An aluminium cooling plate closes an opening in the floor of a mower's electronics housing. This part seals between them.

- Datum: centre of the opening, which is 86 x 90 mm with 6 mm corners.
- Floor: glass-filled polypropylene, 4 mm thick.
- Plate: 112 x 118 mm. Its metal spacers, about 8 mm across, stop it 1.2 mm from the floor.
- Screws run through the spacers at (±49, ±56), (±57, −32) and (±59, 32).
- A low lip on the plate enters the opening with 0.25 mm of play.
- Exposed to hose jets, wet grass and the warmth of the motor drivers.
- Number: 50,000 a year.

The spacers fix the gap at 1.2 mm, so the thickness sets the squeeze. The gasket is soft closed-cell EPDM foam, 2 mm thick, so it is pressed by 0.8 mm, or 40%, beside the screws, whatever their torque.

Solid rubber, 1.5 mm thick and pressed by 0.3 mm, or 20%, would lose most of its squeeze between the screws. At 60 Shore A (about 3.6 MPa), 20% takes at least 0.7 MPa, or 4.7 N per mm of the 6.5 mm band at the ends, where the screws are 98 mm apart. Under that load a 50 mm wide strip of the floor (about 5 GPa), even if held fast at both screws, would bow by over 0.8 mm, so a hose jet could get past. The foam takes about a tenth of the force, or 0.5 N per mm. Even if free to tilt at the screws, the same strip then bows by about 0.45 mm, so about 0.35 mm of the squeeze is left midway between them.

Both faces are flat and the gap is even, so a frame cut from sheet does the job and needs only a simple cutting rule. EPDM stands water, weather and the plate's warmth.

The inside edge follows the opening, so the plate's lip holds the gasket in place during assembly and no glue is needed. The outside is 103 x 103 mm with 8 mm corners. That leaves a sealing band 8.5 mm wide at the sides and 6.5 mm at the ends, and it stays inside all eight spacers. The gasket therefore has no screw holes, and water that gets in round a screw is still on the wet side.

The model, in CadQuery:

```python
"""Sink gasket. The opening's centre lies at (0, -313), the gasket's underside on z = 0."""

import cadquery as cq

GASKET_T = 2  # soft closed-cell EPDM foam, before the plate's spacers press it to 1.2
SINK_HOLE = (43, -358, -268)


def oblong(x0, x1, y0, y1, r):
    return (
        cq.Workplane("XY", origin=((x0 + x1) / 2, (y0 + y1) / 2, 0))
        .rect(x1 - x0, y1 - y0)
        .extrude(GASKET_T)
        .edges("|Z")
        .fillet(r)
    )


SINK_MOUTH = oblong(-SINK_HOLE[0], SINK_HOLE[0], *SINK_HOLE[1:], 6)
SINK_GASKET = oblong(-51.5, 51.5, -364.5, -261.5, 8).cut(SINK_MOUTH)

result = SINK_GASKET
```
